On the side of a robot's mist cannon we want a small housing for four signal lamps and a flame sensor. One a year.

Datum: the cannon's axis, with z running to its mouth. The duct is 205 mm across, with a 3 mm wall; two 2.5 mm holes at z 133, 10.5 degrees to either side, can be reached from inside. From z 144 a collar of 103.5 mm radius begins. At z 166 lies a ring of water fittings, out to 107.8 mm radius, and the sensor must look over it, forward.

Lamps and sensor are 5 mm across, in a row at 7 mm pitch, on a board 34 × 8 mm that goes in from behind. The lamps have a 1 mm flange and are 8.6 mm long over all. The sensor's flange sits 2 mm nearer the front. A separate glued plate closes the back. Mist falls on it all the time, and the lamps warm it.

The sensor needs height over the ring, so the row of lenses sits at 112 mm radius. Even the lower edge of its hole, at 109.4, clears the fittings by 1.6 mm. The pod runs from z 124 to 149, and its front steps out over the collar with 0.5 mm of air. That brings the sensor closer to the ring, where it sees more of the jet.

The front wall is 6 mm thick. Five holes of 5.2 mm guide the lamps over that length and give the glue room to seal them. The lamps' flanges stop behind the wall, so their tips stand 1.6 mm proud. The sensor's hole is widened to 6 mm for its flange, 2 mm deep from behind.

The board's pocket is 8.6 × 34.6 mm and open to the rear. Two tapping screws from inside the duct bite in 1.7 mm holes beside it.

It is printed in PETG, which bears warmth better than PLA, and on its front, so the lens holes stand upright.

The part in FreeCAD (millimetres):

```python
"""Pod. It is drawn about the cannon's axis, on the duct's +x side. Its front reaches over the collar's lip, so that the flame sensor looks over the ring to the jet's axis."""

import math

import FreeCAD as App
import Part
from FreeCAD import Vector

PILOT = {2.2: 1.7, 2.9: 2.3}  # holes for tapping screws in plastic
GLUE_GAP = 0.2
DUCT_R = 102.5
DUCT_WALL = 3
DUCT_FRONT = 144
DUCT_BORE_R = DUCT_R - DUCT_WALL
COLLAR_R = 103.5
POD_Z = (124, 149)
POD_H = 17
POD_W = 47
POD_CORNER = 3
POD_LENS_R = 112
POD_PITCH = 7
POD_BOARD = (34, 8)
POD_SCREW_TURN, POD_SCREW_Z, POD_OVER_COLLAR = 10.5, 133, 0.5
LED_D, LENS_WALL, LED_FLANGE = 5, 6, 1
BOARD_PLAY = 0.6
SENSOR_H = 4.5
SENSOR_SUNK = 0.5  # its face, behind the pod's front
DOWN = Vector(0, 0, -1)


def drill(places, d, depth):
    """Tools for holes, from each place (point, direction)."""
    return [Part.makeCylinder(d / 2, depth, point, direction) for point, direction in places]


def rounded(corners):
    """A face from corners (x, y, z) or (x, y, z, radius)."""
    points = [Vector(*c[:3]) for c in corners]
    stops = []
    for i, corner in enumerate(corners):
        p = points[i]
        if len(corner) == 3:
            stops.append([p])
            continue
        radius = corner[3]
        a = (points[i - 1] - p).normalize()
        b = (points[(i + 1) % len(points)] - p).normalize()
        half = a.getAngle(b) / 2
        reach = radius / math.tan(half)
        middle = p + (a + b).normalize() * (radius / math.sin(half) - radius)
        stops.append([p + a * reach, middle, p + b * reach])
    edges = []
    for stop, following in zip(stops, stops[1:] + stops[:1]):
        if len(stop) == 3:
            edges.append(Part.Arc(*stop).toShape())
        edges.append(Part.LineSegment(stop[-1], following[0]).toShape())
    return Part.Face(Part.Wire(edges))


def turned(corners):
    """A half section (radius, z), ready to revolve about z."""
    return rounded([(c[0], 0, *c[1:]) for c in corners])


POD_SCREWS = []
for turn in (-POD_SCREW_TURN, POD_SCREW_TURN):
    outward = Vector(math.cos(math.radians(turn)), math.sin(math.radians(turn)), 0)
    POD_SCREWS.append((outward * DUCT_BORE_R + Vector(0, 0, POD_SCREW_Z), outward))
POD_LENSES = [(Vector(POD_LENS_R, k * POD_PITCH, POD_Z[1]), DOWN) for k in range(-2, 3)]

(back, front), over, lip = POD_Z, COLLAR_R + POD_OVER_COLLAR, DUCT_FRONT - POD_OVER_COLLAR
section = turned([(DUCT_R, back), (DUCT_R + POD_H - 1, back, 1), (DUCT_R + POD_H, front, 1.5), (over, front), (over, lip), (DUCT_R, lip - 2)])
pod = section.rotated(Vector(0, 0, 0), Vector(0, 0, 1), -45).revolve(Vector(0, 0, 0), Vector(0, 0, 1), 90)

w = POD_W / 2
outline = rounded([(0, y, z, POD_CORNER) for y, z in ((-w, back), (w, back), (w, front), (-w, front))])
pod = pod.common(outline.extrude(Vector(2 * DUCT_R, 0, 0)))

u, v = (POD_BOARD[1] + BOARD_PLAY) / 2, (POD_BOARD[0] + BOARD_PLAY) / 2
pocket = rounded([(POD_LENS_R + x, y, back, 1.2) for x, y in ((-u, -v), (u, -v), (u, v), (-u, v))])
pod = pod.cut(pocket.extrude(Vector(0, 0, front - back - LENS_WALL)))

holes = drill(POD_LENSES, LED_D + GLUE_GAP, LENS_WALL)
sensor = POD_LENSES[2][0] + Vector(0, 0, LED_FLANGE - SENSOR_H - SENSOR_SUNK)
holes += drill([(sensor, DOWN)], LED_D + 1, LENS_WALL)  # for the sensor's flange
holes += drill(POD_SCREWS, PILOT[2.2], 10.5)
for hole in holes:
    pod = pod.cut(hole)

result = pod.removeSplitter()
Part.show(result)
```
